A pet robot's food rotor sits in a drawer, and its motor stays in the robot. This pinion joins them whenever the drawer shuts. Datum: motor face z = 0, shaft upward.

- Rotor: 44 teeth, module 1.5, from z 18.35 to 24.35; above them a plain drum of 61.6 across, up to z 30.5.
- The motor is sprung toward the rotor, and the latch leaves the drawer's place a little uncertain. The pinion itself must keep the centres at 46.5.
- Rotor speed 16 rpm from a motor of 40 rpm; rotor torque up to 0.6 N·m.
- Shaft: 6 mm with a flat at 5.5, ending at z 18.5, with an M3 thread in its end.
- Room: z 8.5 to 29.
- Quiet, and dry beside food.

The speeds ask for 44 × 16/40, so 18 teeth. Their tips are 30 mm across. Above them I add a collar of 2 × 46.5 − 61.6 = 31.4 mm, which runs on the rotor's drum. The spring then presses collar to drum, and the teeth keep their depth wherever the drawer stops.

Moulded PA6 runs quietly without grease. At 0.6 N·m the tooth force is 0.6/0.033 = 18 N, under 10 MPa at the root. The pinion sees 0.25 N·m. Only one half of the shaft's flat presses on the bore, 1.66 mm wide and 6.5 mm long, so the pressure at its edge is about 3 × 245/(1.66² × 6.5) = 41 MPa. Moist PA6 yields at about 45 MPa, which leaves little to spare at full torque. If the edge beds in, the load spreads toward an even 27 MPa, so no metal insert is needed.

The hub reaches down round the shaft, with a tapered mouth for assembly. A 3 mm web rests on the shaft's end under the screw, whose head sinks into a hollow in the top. The tool parts under the collar, so teeth, hub and D-bore lie in one half and stay concentric.

The model, in build123d:

```python
"""Feeder pinion."""

import math
from functools import cache
from build123d import *

DRAFT = 0.6
CLEAR = 3.4
PLATE = 4
SIDES = (-1, 1)
Z = Vector(0, 0, 1)
DECK_Z = 78
MODULE = 1.5
ROTOR_TEETH = 44
PINION_TEETH = 18
CENTRES = MODULE * (ROTOR_TEETH + PINION_TEETH) / 2
DRUM_D = 61.6
TRAY_Z = 92
FEED_MOTOR_Z = DECK_Z - PLATE - 0.3
FEED_SHAFT = 18.5


def lean(length, draft=DRAFT):
    return length * math.tan(math.radians(draft))


def peg(at, way, d, length, draft=DRAFT):
    """A boss, or the core pin of a hole: d across where it starts, narrowing along its way."""
    plane = Plane(origin=at, z_dir=way)
    return Solid.make_cone(d / 2, d / 2 - lean(length, draft), length, plane) if draft else Solid.make_cylinder(d / 2, length, plane)


def slab(x0, x1, y0, y1, z0, z1):
    return Solid.make_box(abs(x1 - x0), abs(y1 - y0), abs(z1 - z0), Plane((min(x0, x1), min(y0, y1), min(z0, z1))))


def figure(points):
    """A plane figure through (u, v) corners; a third number rounds that corner."""
    with BuildSketch() as sketch:
        with BuildLine():
            Polyline([p[:2] for p in points], close=True)
        make_face()
        for u, v, r in (p for p in points if len(p) > 2):
            fillet(sketch.vertices().sort_by_distance((u, v, 0))[0], r)
    return sketch.sketch.face()


def turned(points, plane=Plane.XY, arc=360):
    """A figure of (radius, height) corners, revolved about the plane's normal."""
    return plane * Solid.revolve(Plane.XZ * figure(points), arc, Axis.Z)


def gear(teeth, wide, module=MODULE, backlash=0.25, less=0.06):
    """Involute spur teeth of 20 degrees with a tooth on +x; each gear of a pair gives half of the backlash, and less is the draft."""
    pitch = module * teeth / 2
    base, wires = pitch * math.cos(math.radians(20)), []
    roll = lambda r: math.tan(a := math.acos(min(base / r, 1))) - a
    for z, thin in ((0, 0), (wide, less)):
        root, tip, edges = pitch - 1.25 * module - thin, pitch + module - thin, []
        half = lambda r: (math.pi * module / 2 - backlash / 2 - 2.2 * thin) / (2 * pitch) + roll(pitch) - roll(r)
        at = lambda k, side, r: (r * math.cos(a := 2 * math.pi * k / teeth + side * half(r)), r * math.sin(a), z)
        radii = [max(base, root) + (tip - max(base, root)) * f for f in (0, 0.15, 0.4, 0.7, 1)]
        for k in range(teeth):
            edges += [Edge.make_spline([at(k, side, r) for r in radii]) for side in SIDES]
            edges += [Edge.make_line(at(k, -1, tip), at(k, 1, tip)), Edge.make_line(at(k, 1, root), at(k + 1, -1, root))]
            edges += [Edge.make_line(at(k, side, root), at(k, side, base)) for side in SIDES if root < base]
        wires.append(Wire(edges))
    return Solid.make_loft(wires, ruled=True) if less else Solid.extrude(Face(wires[0]), Z * wide)


def d_shaft(z, length, play=0):
    """A motor's 6 mm shaft with its flat at 5.5."""
    return peg((0, 0, z), Z, 6 + play, length, 0) - slab(2.5 + play / 2, 4, -4, 4, z - 1, z + length + 1)


@cache
def make_feeder_pinion():
    """Its collar runs on the rotor's drum and so sets the gears' centres, wherever the latch holds the drawer.
    Here z = 0 is the underside of the teeth, 19.3 above the motor's face."""
    end = FEED_MOTOR_Z + FEED_SHAFT - TRAY_Z - 1
    with BuildPart() as pinion:
        add(gear(PINION_TEETH, 6, less=0).rotate(Axis.Z, 180 / PINION_TEETH))
        add([peg((0, 0, 6), Z, 2 * CENTRES - DRUM_D, 2.5, 0), peg((0, 0, 0), -Z, 10.7, 10)])
        add([turned([(0, 8.5), (9.5, 8.5), (9.4, end + 3), (0, end + 3)]), peg((0, 0, -10), Z, 6.8, end + 3.5, 5), d_shaft(end - 7, 7, 0.1), peg((0, 0, end), Z, CLEAR, 4, 0)], mode=Mode.SUBTRACT)
    return pinion.part


result = make_feeder_pinion()
```
